A wearer of up to 100 kg kneels on this cover, which closes the front of a prosthetic knee.

Datum: the thigh casting's rear pivot; x forward, z up.
- Fixing: a 9 mm post with an M4 thread, end centre at x 41.9, z 8.8, facing forward and 26° up. Its end face is tilted 1° down from square to the thread, to suit the draft of a moulded seat.
- An adjusting screw lies parallel to the post, 8 mm below it. A 4 mm key must reach it from the front.
- A steel heel, 8 mm wide, offers its underside at z −19.2, from about x 21 to 27. It may take the kneeling load.
- A boss of 11.7 mm radius at x 19.6, z 12.1, and a dome lip at x 47.1, z 20.8, must stay clear.
- So must the shin casting's front boss, of 12 mm radius, at x 28.9, z −35.0 with the knee straight.
- Bars on both sides stand 31.6 mm apart.
- A link 11.8 mm wide and a 12 mm screw head move at the rear.
- Front limit x 55.

It must not snag trousers. 2,000 a year.

Kneeling puts about 1,000 N on a thin shell, so I pass it to the steel heel instead of the fixing. A flat inside the chin lies 0.1 mm under the heel, with 3.5 mm of plastic below. The contact is about 35 mm², so it sees some 29 MPa, which PA6 bears.

PA6 is tough against floors, and 2,000 a year pays for an injection mould. The wall is 2.4 mm, with 1° of draft square to the post's direction. The front is a 23 mm arc running into a 12 mm chin, and the side edges are rounded by 11 mm so that cloth slides over them.

At about 30 mm wide, the cap passes between the bars. With the knee straight, its chin clears the shin's boss by 0.5 mm in the side view. Its upper edge follows the boss and lip with a 0.3 mm gap, and a slot in the tail lets link and screw head through. One recess in front holds the fixing's 4.5 mm hole and a 5.5 mm key hole, so a single side core forms both.

CAD program (FreeCAD, mm):

```python
"""Knee cap. The origin is the thigh casting's rear pivot, D; x points forward and z up.

The upper body is the thigh casting, and its nose points the way of the post's thread. C is its front pivot;
A and B are the rear and front pivots of the shin casting.
"""

import math
import FreeCAD as App
import Part
from FreeCAD import Vector


def polar(length, angle, start=Vector(0, 0, 0)):
    way = math.radians(angle)
    return start + Vector(length * math.cos(way), length * math.sin(way), 0)


def heading(way):
    return math.degrees(math.atan2(way.y, way.x))


def apex(first, second, to_first, to_second):
    """The corner of a triangle, on the left of the way from first to second."""
    base = (second - first).Length
    opening = math.degrees(math.acos((base**2 + to_first**2 - to_second**2) / (2 * base * to_first)))
    return polar(to_first, heading(second - first) + opening, first)


def tan(angle):
    return math.tan(math.radians(angle))


LOWER_SPAN = 28  # A to B
BAR_SPAN = 48  # B to C
UPPER_SPAN = 23  # C to D
LINK_SPAN = 35  # D to A
LINK_LEAN = 1.5  # backward, with the knee straight
SPRING_OFFSET = 13.5  # lower pyramid ahead of A
A = Vector(-SPRING_OFFSET, 0, 0)
B = A + Vector(LOWER_SPAN, 0, 0)
D = polar(LINK_SPAN, 90 + LINK_LEAN, A)
C = apex(D, B, UPPER_SPAN, BAR_SPAN)
UPPER_RIM = 37
HEIGHT = 108  # pyramid end to pyramid end
LOWER_END = -35.5  # from the lower axes
UPPER_AHEAD = 14.2  # upper pyramid ahead of the lower one
UPPER_PYRAMID_END = 31.5  # end of the upper pyramid, from the centre of its dome
BODY_W = 30
FORK_W = 14
NOSE_ANGLE = 26
UPPER_C = C - D
UPPER_DOME = Vector(UPPER_AHEAD, LOWER_END + HEIGHT - UPPER_PYRAMID_END, 0) - D
UPPER_BOSS_R = 11.7
LIP = Vector(UPPER_DOME.x + UPPER_RIM / 2, 20.8, 0)  # underside of the dome, at the front
LIP_SLOPE = 8
STOP_LINE = -18.5  # axis of the stop screw, below D
HEEL = (8, 29, -19.2)  # under the nose, it takes a kneeler's weight from the cap: width, front end, underside
CAP_SCREW_LINE = -10.5
POST_END = 41.5
CAP_CENTRE = Vector(26.2, 3, 0)  # of its main arc, from D
CAP_R = 23
CAP_BROW_R = 55
CAP_CHIN = Vector(24.8, -10.8, 0)  # centre of its lowest arc, on which the wearer kneels
CAP_CHIN_R = 12
CAP_TAIL_SLOPE = 32
CAP_EDGE_R = 11
CAP_WALL = 2.4
CAP_GAP = 0.3
CAP_CORNER_R = 2
CAP_LAND = HEEL[2] - 0.1  # a flat inside the chin, which bears on the heel
CAP_TIP = -3  # end of the tail, along the nose
CAP_SLOT_END = 9.5
CAP_SEAT_T = 2
CAP_RECESS_D = 7.6
CAP_HOLE_D = 4.5
KEY_HOLE_D = 5.5
DRAFT = 1

SIDE = App.Placement(Vector(0, 0, 0), App.Rotation(Vector(1, 0, 0), 90))  # side outlines: x forward, y up


def nearest(shapes, point):
    return min(shapes, key=lambda s: s.distToShape(Part.Vertex(point))[0])


def at(edge, part):
    """The point at a part of an edge's way, from 0 to 1."""
    return edge.valueAt(edge.FirstParameter + part * (edge.LastParameter - edge.FirstParameter))


def arc(centre, radius, start, end):
    return Part.Arc(
        polar(radius, start, centre), polar(radius, (start + end) / 2, centre), polar(radius, end, centre)
    ).toShape()


def outline(*parts):
    """A closed wire through edges and points, with straight lines between them."""
    edges = []
    last = parts[-1] if isinstance(parts[-1], Vector) else at(parts[-1], 1)
    for part in parts:
        is_point = isinstance(part, Vector)
        first = part if is_point else at(part, 0)
        if (first - last).Length > 1e-6:
            edges.append(Part.makeLine(last, first))
        if not is_point:
            edges.append(part)
        last = part if is_point else at(part, 1)
    return Part.Wire(edges)


def extrude_both(wire, amount, place):
    """Extrude an outline each way from its plane."""
    face = Part.Face(wire).translated(Vector(0, 0, -amount))
    return face.extrude(Vector(0, 0, 2 * amount)).transformed(place.toMatrix())


def on_nose(along, above):
    """A point of the upper body's side outline, given along the nose and square to it."""
    return polar(along, NOSE_ANGLE) + polar(above, NOSE_ANGLE + 90)


def nose_plane(along, line):
    """Square to one of the nose's screws; z points forward and x across the knee."""
    origin, way, up = on_nose(along, line), on_nose(1, 0), on_nose(0, 1)
    turn = App.Rotation(Vector(0, 1, 0), Vector(up.x, 0, up.y), Vector(way.x, 0, way.y), "ZXY")
    return App.Placement(Vector(origin.x, 0, origin.y), turn)


def cap_seat():
    """Where the cap bears on its post; it leans by the cap's draft."""
    lean = App.Placement(Vector(0, 0, 0), App.Rotation(Vector(1, 0, 0), DRAFT))
    return nose_plane(POST_END, CAP_SCREW_LINE) * lean


def cap_room(gap, corner_r):
    """The side outline of all that lies ahead of and under the upper body."""
    reach, radius = HEIGHT / 2, UPPER_BOSS_R + gap
    under = polar(radius, NOSE_ANGLE - 90, UPPER_C)
    ahead = polar(radius, 0, UPPER_C)
    corner = Vector(ahead.x, LIP.y - gap + (LIP.x - ahead.x) * tan(LIP_SLOPE), 0)
    front, back = polar(reach, -LIP_SLOPE, corner), polar(-reach, NOSE_ANGLE, under)
    half = (90 - LIP_SLOPE) / 2
    corner_centre = polar(corner_r / math.sin(math.radians(half)), -LIP_SLOPE - half, corner)
    return outline(
        arc(UPPER_C, radius, NOSE_ANGLE - 90, 0),
        arc(corner_centre, corner_r, 180, 90 - LIP_SLOPE),
        front,
        polar(2 * reach, NOSE_ANGLE - 90, front),
        polar(reach, NOSE_ANGLE - 90, back),
        back,
    )


def cap_form(wall=0):
    """The knee cap as a solid; with a wall, the room inside it."""
    run = CAP_CHIN - CAP_CENTRE
    slope = math.degrees(math.acos((CAP_R - CAP_CHIN_R) / run.Length)) + heading(run) + 90
    brow = arc(CAP_CENTRE + Vector(CAP_R - CAP_BROW_R, 0, 0), CAP_BROW_R - wall, 25, 0)
    belly = arc(CAP_CENTRE, CAP_R - wall, 0, slope - 90)
    chin = arc(CAP_CHIN, CAP_CHIN_R - wall, slope - 90, -90 - CAP_TAIL_SLOPE)
    keel = Part.makeLine(at(belly, 1), at(chin, 0))
    tail = Part.makeLine(at(chin, 1), polar(CAP_R + CAP_CHIN_R / 2, 180 - CAP_TAIL_SLOPE, at(chin, 1)))
    side_outline = outline(
        brow, belly, keel, chin, tail,
        polar(CAP_R, 90 - CAP_TAIL_SLOPE, at(tail, 1)),
        polar(CAP_R, 190, at(brow, 0)),
    )
    form = extrude_both(side_outline, BODY_W, SIDE)

    half, lean = BODY_W / 2 - wall, HEIGHT / 2 * tan(DRAFT)
    flanks = outline(
        Vector(lean - half, -HEIGHT / 2, 0),
        Vector(half - lean, -HEIGHT / 2, 0),
        Vector(half + lean, HEIGHT / 2, 0),
        Vector(-half - lean, HEIGHT / 2, 0),
    )
    form = form.common(extrude_both(flanks, HEIGHT, nose_plane(0, 0)))

    rim = []
    for line in (brow, belly, keel, chin, tail):
        middle = at(line, 0.5)
        for side in (-1, 1):
            rim.append(nearest(form.Edges, Vector(middle.x, side * half, middle.y)))
    form = form.makeFillet(CAP_EDGE_R - wall, rim)
    if wall:
        land = CAP_LAND + wall - CAP_WALL
        form = form.cut(Part.makeBox(2 * HEIGHT, 2 * HEIGHT, HEIGHT, Vector(-HEIGHT, -HEIGHT, land - HEIGHT)))
    return form


def cap_room_inside():
    """What the core forms: the hollow, less the seat of the screw."""
    radius, drop = CAP_RECESS_D / 2 + CAP_SEAT_T, -STOP_LINE
    seat = outline(
        arc(Vector(0, 0, 0), radius, 0, 180),
        Vector(-radius - drop * tan(DRAFT), -drop, 0),
        Vector(radius + drop * tan(DRAFT), -drop, 0),
    )
    boss = Part.Face(seat).extrude(Vector(0, 0, CAP_R)).transformed(cap_seat().toMatrix())
    return cap_form(CAP_WALL).cut(boss)


def cap_slot():
    """Lets the rear link and the stop screw's head through the tail."""
    sections = []
    for line, grow in ((STOP_LINE + CAP_R / 2, -1), (STOP_LINE - CAP_R / 2, 1)):
        spread = grow * CAP_R * tan(DRAFT)
        corner_r = 4 + spread / 2
        x = (FORK_W + 0.4 + spread) / 2 - corner_r
        y = (2 * CAP_R + spread) / 2 - corner_r
        section = outline(
            arc(Vector(x, y, 0), corner_r, 0, 90),
            arc(Vector(-x, y, 0), corner_r, 90, 180),
            arc(Vector(-x, -y, 0), corner_r, 180, 270),
            arc(Vector(x, -y, 0), corner_r, 270, 360),
        )
        flat = App.Placement(Vector(0, 0, 0), App.Rotation(Vector(1, 0, 0), -90))
        place = nose_plane(CAP_SLOT_END - CAP_R, line) * flat
        sections.append(section.transformed(place.toMatrix()))
    slot = Part.makeLoft(sections, True, True)
    tip = outline(
        on_nose(CAP_TIP, 0),
        on_nose(-CAP_R, 0),
        on_nose(-CAP_R, -CAP_R),
        on_nose(CAP_TIP + CAP_R * tan(3 * DRAFT), -CAP_R),
    )
    return slot.fuse(extrude_both(tip, BODY_W, SIDE)).removeSplitter()


def cap_holes():
    """What the side core forms: a recess with holes for the cap screw and for the key to the stop screw"""
    half = (CAP_SCREW_LINE - STOP_LINE) / 2
    sections = []
    for z in (0, BODY_W):
        radius = CAP_RECESS_D / 2 + z * tan(DRAFT)
        sections.append(outline(arc(Vector(0, half, z), radius, 0, 180), arc(Vector(0, -half, z), radius, 180, 360)))
    place = nose_plane(POST_END + CAP_SEAT_T, (CAP_SCREW_LINE + STOP_LINE) / 2)
    holes = Part.makeLoft(sections, True, True).transformed(place.toMatrix())
    for along, line, d in ((POST_END - 1, CAP_SCREW_LINE, CAP_HOLE_D), (POST_END - 6, STOP_LINE, KEY_HOLE_D)):
        cone = Part.makeCone(d / 2, d / 2 + BODY_W * tan(DRAFT), BODY_W)
        holes = holes.fuse(cone.transformed(nose_plane(along, line).toMatrix()))
    return holes.removeSplitter()


cap = cap_form().cut(cap_room_inside())
cap = cap.common(extrude_both(cap_room(CAP_GAP, CAP_CORNER_R), BODY_W, SIDE))
cap = cap.cut(cap_slot())
cap = cap.cut(cap_holes())

result = cap.removeSplitter()
Part.show(result)
```
